Fuses and plugs in a serving robot's base are reached through an opening in its lid, 184 mm across by 172 mm fore and aft, which must be closed against spilled drinks. A foam gasket, 204 × 192 mm over its outside, surrounds the opening and is squeezed from 4 to 2.7 mm.

ABS stops moulded on the lid, 2.7 mm high and 9.1 mm across at the top round a 5.3 mm hole, stand at six M4 screws. From the opening's centre these are at x = 0 and ±84, y = ±107. Covers round the post feet begin at x = ±108. The hatch lies in view under the lowest tray, is wiped daily, and is removed by hand a few times a year. 1,500 are made yearly.

The gasket's sides are the difficulty. No screws stand beside them, so the plate has to press the foam over the 214 mm between the end rows. I use 3 mm aluminium and leave it flat. A thinner moulded cover would need ribs and a tool to do the same work.

The outline is 208 × 232 mm. That covers the gasket by 2 mm at each side, stays 4 mm clear of the foot covers, and leaves 9 mm from the screws' centres to the end edges. The stops set the squeeze, but each has only 43 mm² of ABS under the plate. An M4 screw at its usual 2.8 N m pulls about 3.5 kN, which is 81 MPa there, and ABS yields at about 40. The screws are therefore driven to 0.5 N m: about 625 N and 14.5 MPa, still ample to close the foam.

Six 4.5 mm clearance holes and 12 mm corners complete the blank. Laser cutting makes it in one pass, with no bend and no thread. Sharp edges would catch hands and cloths, and the powder would lie thin on them, so a brushing machine rounds them all by 0.3 mm before coating. Alloy 5052 resists wet cloths, and a black powder coat finishes it.

CAD program (build123d, mm):

```python
"""Hatch. Over the fuses, boards and plugs; it comes off between the posts."""

from build123d import *

HATCH = (208, 232)
HATCH_PITCH = (168, 214)
HATCH_T = 3
EDGE_BREAK = 0.3  # brushed onto all edges of both faces, before coating
SIDES = (-1, 1)


def both(points):
    """Each point, and its twin on the other side."""
    return [(s * p[0], *p[1:]) for p in points for s in SIDES]


def four(x, y):
    return both([(x, -y), (x, y)])


HATCH_HOLES = four(HATCH_PITCH[0] / 2, HATCH_PITCH[1] / 2) + [(0, s * HATCH_PITCH[1] / 2) for s in SIDES]

with BuildPart() as hatch:
    with BuildSketch():
        RectangleRounded(*HATCH, 12)
        with Locations(*HATCH_HOLES):
            Circle(2.25, mode=Mode.SUBTRACT)
    extrude(amount=HATCH_T)
    fillet(hatch.edges().group_by(Axis.Z)[0] + hatch.edges().group_by(Axis.Z)[-1], EDGE_BREAK)

result = hatch.part
```
